Two tapered roller bearings carry the shaft of a wheel motor. One spacer per motor, 3,000 a year, sets their preload and passes thrust to the inner bearing.

- It lies on the back face of the inner bearing's cone, which has a 90 mm bore and is about 132 mm across.
- The shaft's 90 mm journal reaches 3 mm past that face.
- On the spacer's other side stands a split retaining ring, from 74.3 to 100 mm in diameter. The nominal room between cone and retainer is 8.00 mm, measured on each motor.
- The preload needs 0.04 mm more than that room.
- A cylinder block also rests on that side, on its flat face outside 102.3 mm diameter, and pushes with up to 82 kN.
- It turns with the shaft, in oil.

The thickness is what matters here, and it differs a little from motor to motor. A plain flat ring is the easiest thing to grind to a measured size, so I part it from C45 tube and grind both faces parallel. The nominal thickness is 8.04 mm: the room of 8.00 plus 0.04 for preload.

The bore is 90.3 mm, so the ring slips over the journal's end and is centred by it without a press fit. The outside is 114 mm, because the ring must reach past the retainer and under the block.

The block then rests on a band from 102.3 to 114 mm, about 1,990 mm². At 82 kN that is 41 MPa, which C45 carries without hardening. The retainer has its own band inside, from 90.3 to 100 mm.

The model, in CadQuery:

```python
"""Shim."""

import cadquery as cq

INNER_BEARING = (90, 175, 48, 45, 33, 29)  # T7FC090, steep for the cylinder block's thrust, in oil
SUPPORT_H = 145
INNER_CUP_AT = 82.5
CAM_T = 49
SHIM_R = 57
SPLIT_PLAY = 0.15
PRELOAD = 0.04  # each shim is ground so much thicker than its measured room, and clamps bearings and half rings
BLOCK_T = 62
SUPPORT_Z = 97
CAM_Z = SUPPORT_Z + SUPPORT_H
BLOCK_Z = CAM_Z + CAM_T / 2
INNER_Z = SUPPORT_Z + INNER_CUP_AT + INNER_BEARING[2]
SPLIT_Z = BLOCK_Z - BLOCK_T / 2
SHIM_T = SPLIT_Z - INNER_Z + PRELOAD
SHIM_BORE_R = INNER_BEARING[0] / 2 + SPLIT_PLAY

result = cq.Workplane("XY").circle(SHIM_R).circle(SHIM_BORE_R).extrude(SHIM_T)
```
